- Supports an engine's exhaust silencer, so that the thin neck to the manifold carries no weight.
- Datum: the crankshaft's axis, seen from the flywheel end.
- Below: the bell housing's two upper M10 bolts, 74 to each side and 74 up. They may be replaced by longer ones. Behind its flange the housing's body has a radius of 88.
- Above: a flat lug on the silencer, with two M8 clearance holes 60 to each side and 185 up. It lies parallel to the flange, about 10 behind it.
- Silencer and heat shield weigh 5 kg, centred 260 up and about 60 to the right. Allow for shaking at 10 g.
- Hot, and always vibrating with the engine.
- 40 a year.

Both interfaces are flat and parallel, about 10 apart, so a single flat plate of 9.53 mm fills the gap and needs no bend.

It stands astride the housing on two legs. A cut-out of radius 90 clears the body by 2. The width is 192 over the legs, tapering to 152 at the top.

Shaking fore and aft is the worst case: 490 N × 186 mm = 91 N m at the bolt line. The legs there, less their holes, offer about 1,030 mm³, which would give 88 MPa if both shared the load equally. But the weight sits 60 to one side, so the nearer leg may take (74 + 60) / 148 = 91% of it: 82 N m on 515 mm³, or 160 MPa. Mild steel S235 yields at 235 MPa, so a single jolt doesn't bend it. But the stay shakes for as long as the engine runs, and beside a hole S235 endures only about 70 MPa to and fro: half its tensile strength of 360 MPa, less a fifth for the rolled skin, and halved again by the hole. As drawn, a leg may crack at its bolt.

The plate must therefore be 19.05 mm thick, with its rear face milled back to leave 9.53 mm from 165 up, where the silencer's lug lies. Twice the thickness gives the legs four times the section modulus, and brings the 160 MPa down to 40. The two M10 bolts must then be 10 longer.

The feet have 11 mm clearance holes and share the housing's own bolts, so the engine needs no new threads. The upper holes are tapped M8 in the plate, which gives seven turns of thread and saves reaching behind for nuts.

CAD program (CadQuery, mm):

```python
"""Silencer stay. Stands on the bell housing's two upper bolts and carries the silencer, so that its neck bears no load."""

import math
import cadquery as cq

T10 = 9.53
T13 = 12.7
CLEAR = {4: 4.5, 6: 6.6, 8: 9, 10: 11, 12: 13.5, 14: 15.5, 16: 17.5, 20: 21, 24: 25}
FLOOR = 227
PAD_TOP = FLOOR + T13
MOUNT_H = 50
CRANK_H = 150
CRANK_Z = PAD_TOP + MOUNT_H + CRANK_H
BELL_PCD = 210
STAY_BOLTS = (120, 625)


def sin(a):
    return math.sin(math.radians(a))


def cos(a):
    return math.cos(math.radians(a))


def polar(r, a, about=(0, 0)):
    return about[0] + r * cos(a), about[1] + r * sin(a)


def both_sides(half):
    """A whole outline from its left half."""
    return [(-x, y) for x, y in half] + half[::-1]


BELL_BOLTS = [polar(BELL_PCD / 2, a) for a in (45, 135, 225, 315)]
STAY_HOLES_UP = [(s * STAY_BOLTS[0] / 2, STAY_BOLTS[1] - CRANK_Z) for s in (-1, 1)]

foot = BELL_BOLTS[0][1] - 16
part = (
    cq.Workplane("XY")
    .polyline(both_sides([(96, foot), (96, foot + 50), (76, STAY_HOLES_UP[0][1] + 14)]))
    .close()
    .extrude(T10)
    .cut(cq.Workplane("XY").circle(90).extrude(T10))
    .pushPoints(BELL_BOLTS[:2])
    .circle(CLEAR[10] / 2)
    .cutThruAll()
    .pushPoints(STAY_HOLES_UP)
    .circle(8 / 2)
    .cutThruAll()
)

result = part
```
